A 400 W servo motor turns a robot's forearm through a spur pair and a reducer. Design the gear on the motor's shaft; 150 a year.

All distances are from the motor's flange, along its shaft. The shaft is 14 mm in diameter, ends at 30 mm and has a 5 mm key. The motor's pilot stands 3 mm proud. The driven wheel has 45 teeth of module 1, 20 degrees, and its 10 mm wide teeth lie from 19 to 29 mm. Its axis is 40.5 mm from the motor's. A wall stands at 32 mm.

The gear is mounted on the shaft first, and then goes in through the 50 mm hole that takes the motor's pilot. It runs in grease at up to 4,300 rpm, in both directions, with a peak torque of 2.5 N m. It must not creep along the shaft.

The axis distance settles the teeth: 2 x 40.5 / 1 - 45 = 36. The outside diameter is then 38 mm, which passes the 50 mm hole.

Peak tooth force is 2.5 / 0.018 = 139 N, or roughly 37 MPa at the tooth root over 10 mm of width. Breakage is no concern, but wear at 4,300 rpm with constant reversing is. So the gear is 42CrMo4, turned and hobbed, with hardened teeth and a bore ground afterwards to run true.

The teeth are 12 mm wide, 1 mm more than the wheel at each end, so a small error along the shaft costs no contact. They lie from 18 to 30 mm, 2 mm short of the wall. A 26 mm hub fills the space back toward the motor and stops 2 mm clear of its pilot.

The keyway carries the torque. An M4 set screw in the hub, a quarter turn from the key, bears on the shaft and stops creep.

The part in build123d (millimetres):

```python
"""Roll pinion. z = 0 is the end of the teeth at the shaft's end, 30 mm from the motor's flange, and z runs back toward the motor."""

import math
from collections import namedtuple
from build123d import *

FAR = (0, 1, 0)
FRONT = (-1, 0, 0)
BACK = (1, 0, 0)
LEAD_IN = 0.5
ROLL_MODULE = 1
ROLL_PINION_TEETH = 36
ROLL_GEAR_WIDE = 10
PITCH = {3: 0.5, 4: 0.7, 5: 0.8, 6: 1, 8: 1.25, 10: 1.5, 12: 1.75, 14: 2, 16: 2}
DRILL_POINT = 140
CUT = Mode.SUBTRACT


def polar(radius, angle):
    return radius * math.cos(math.radians(angle)), radius * math.sin(math.radians(angle))


def grid(wide, high, x=0, y=0):
    """The corners of a rectangle, anticlockwise; the ends of a line if one side is 0."""
    return list(dict.fromkeys((x + p * wide / 2, y + q * high / 2) for p, q in ((-1, -1), (1, -1), (1, 1), (-1, 1))))


def facing(out, x=0, y=0, z=0):
    """A work plane that looks along out."""
    return Plane((x, y, z), x_dir=FAR if out in (FRONT, BACK) else BACK, z_dir=out)


def joined(arcs):
    """A face inside arcs (start, middle, end) that straight lines join."""
    edges = []
    for (a, middle, b), following in zip(arcs, arcs[1:] + arcs[:1]):
        if (a - b).length > 1e-6:
            edges.append(Edge.make_three_point_arc(a, middle, b))
        if (b - following[0]).length > 1e-6:
            edges.append(Edge.make_line(b, following[0]))
    face = Face(Wire(edges))
    return face if face.normal_at().Z > 0 else -face


def rounded_corner(before, corner, after, radius):
    u, v = (before - corner).normalized(), (after - corner).normalized()
    if not radius:
        return corner, corner, corner
    half = math.radians(u.get_angle(v)) / 2
    back = radius / math.tan(half)
    return corner + u * back, corner + (u + v).normalized() * (radius / math.sin(half) - radius), corner + v * back


def outline(corners):
    """A sketch through corners (x, y) or (x, y, radius)."""
    points = [Vector(*c[:2]) for c in corners]
    return joined([rounded_corner(points[k - 1], points[k], points[(k + 1) % len(points)], c[2] if len(c) > 2 else 0) for k, c in enumerate(corners)])


def rectangle(wide, high, radius=0, x=0, y=0):
    return outline([(*c, radius) for c in grid(wide, high, x, y)])


def circle(d, x=0, y=0):
    return Face(Wire.make_circle(d / 2, Plane((x, y, 0))))


def prism(sketch, plane, start, end, mode=Mode.ADD, taper=0):
    """Extrudes a sketch between two heights over a work plane."""
    if end < start:
        return extrude(plane.offset(start) * -sketch, start - end, taper=taper, mode=mode)
    return extrude(plane.offset(start) * sketch, end - start, taper=taper, mode=mode)


def turned(profile, plane=Plane.XY, mode=Mode.ADD):
    """Revolves corners (diameter, height) or (diameter, height, radius) about a work plane's axis."""
    sketch = plane.location * Plane.XZ.location * outline([(c[0] / 2, *c[1:]) for c in profile])
    return revolve(sketch, Axis(plane.origin, plane.z_dir), mode=mode)


def stepped(bore, start, *steps):
    """The profile of a sleeve or shaft; each step is (diameter, where it ends)."""
    heights = [start, *(h for _, h in steps)]
    return [(bore, start), *(c for (d, h), low in zip(steps, heights) for c in ((d, low), (d, h))), (bore, heights[-1])]


def broken(profile, *corners, size=LEAD_IN):
    """A turned profile with chamfers at the corners of these numbers."""
    out = []
    for k, (d, h) in enumerate(profile):
        if k not in corners:
            out.append((d, h))
            continue
        for other in (profile[k - 1], profile[(k + 1) % len(profile)]):
            way = Vector((other[0] - d) / 2, other[1] - h).normalized() * size
            out.append((d + 2 * way.X, h + way.Y))
    return out


Holes = namedtuple("Holes", "kind plane spots d depth through pitch head sunk above lead full", defaults=(False, 0, 0, 0, 0, 0, False))


def tapped(plane, spots, m, depth, through=False, pitch=0):
    return Holes("tap", plane, spots, m, depth, through, pitch or PITCH[m])


def drill_size(h):
    return {"tap": round(h.d - h.pitch + 0.01, 1), "ream": round(h.d - 0.2, 1)}.get(h.kind, h.d)


def drill_depth(h):
    """How deep the drill's full diameter goes."""
    return h.depth + (0 if h.through else 3 * h.pitch if h.kind == "tap" else 1.5)


def hole_profile(h):
    mouth = [(h.d, h.above)]
    if h.head:
        mouth = [(h.head, h.above), (h.head, -h.sunk), (h.d, -h.sunk)]
    if h.lead:
        mouth = [(h.d + 2 * h.lead, 0), (h.d, -h.lead)]
    floor = [(0, -h.depth - (h.kind == "sink") * h.d / 2 / math.tan(math.radians(59)))]
    if h.kind in ("tap", "ream") and not h.through:
        pilot, deep = drill_size(h), drill_depth(h)
        floor = [*([(h.d, -deep)] if h.full else [(pilot, -h.depth), (pilot, -deep)]), (0, -deep - pilot / 2 / math.tan(math.radians(DRILL_POINT / 2)))]
    return [(0, h.above), *mouth, *[(h.d, -h.depth)] * (not h.full), *floor]


def machine(features):
    """Cuts each set of holes into the part that is being built."""
    for h in features:
        tool = Solid.revolve(Plane.XZ * outline([(d / 2, z) for d, z in hole_profile(h)]), 360, Axis.Z)
        with Locations(*at(h.plane, h.spots)):
            add(tool, mode=CUT)


def at(plane, spots, height=0):
    return [plane.location * Pos(x, y, height) for x, y in spots]


def tooth_angle(radius, module, teeth, backlash):
    """Half the angle that a 20 degree involute tooth covers at a radius."""
    pressure, pitch = math.radians(20), module * teeth / 2
    roll = math.acos(min(pitch * math.cos(pressure) / radius, 1))
    return math.degrees((math.pi * module / 2 - backlash) / (2 * pitch) + math.tan(pressure) - pressure - math.tan(roll) + roll)


def gear_outline(module, teeth):
    """Involute teeth, the first on +x."""
    root, tip = module * (teeth / 2 - 1.25), module * (teeth / 2 + 1)
    foot = max(root, module * teeth / 2 * math.cos(math.radians(20)))
    radii, edges = (foot, (foot + tip) / 2, tip), []
    for k in range(teeth):
        point = lambda r, side, n=k: Vector(*polar(r, 360 * n / teeth + side * tooth_angle(r, module, teeth, BACKLASH * module)))
        if foot > root:
            edges += [Edge.make_line(point(root, side), point(foot, side)) for side in (-1, 1)]
        edges += [Edge.make_three_point_arc(*(point(r, side) for r in radii)) for side in (-1, 1)]
        edges += [Edge.make_line(point(tip, -1), point(tip, 1)), Edge.make_line(point(root, 1), point(root, -1, k + 1))]
    face = Face(Wire(edges))
    return face if face.normal_at().Z > 0 else -face


def keyed_bore(d, key):
    """A bore with its DIN 6885 keyway on +x."""
    return (circle(d) + rectangle(keyway_top(d, key), key, x=keyway_top(d, key) / 2)).face()


def keyway_top(d, key):
    return d / 2 + {4: 1.8, 5: 2.3, 6: 2.8}[key]


BACKLASH = 0.05  # a share of the module, on each wheel
Servo = namedtuple("Servo", "frame length cap cap_length pilot pilot_high circle m flange shaft stub key boss", defaults=(0,))
ROLL_SERVO = Servo(60, 118, 50, 20, 50, 3, 70, 4, 7, 14, 30, 5)
PINION_GAP = 2
ROLL_PINION_PROFILE = broken(stepped(ROLL_SERVO.shaft, 0, (ROLL_MODULE * (ROLL_PINION_TEETH + 2), ROLL_GEAR_WIDE + 2), (26, ROLL_SERVO.stub - ROLL_SERVO.pilot_high - PINION_GAP)), 4, 5)
ROLL_PINION_HOLES = dict(set_screw=tapped(facing(FAR, 0, 13, 19), [(0, 0)], 4, 7, True))
profile = ROLL_PINION_PROFILE
module = ROLL_MODULE
teeth = ROLL_PINION_TEETH
wide = ROLL_GEAR_WIDE + 2
holes = ROLL_PINION_HOLES
servo = ROLL_SERVO

with BuildPart() as gear:
    turned(profile)
    prism((circle(module * (teeth + 4)) - gear_outline(module, teeth)).face(), Plane.XY, 0, wide, CUT)
    machine((holes or {}).values())
    if servo:
        prism(keyed_bore(servo.shaft, servo.key), Plane.XY, 0, profile[-1][1] + 1, CUT)

result = gear.part
```
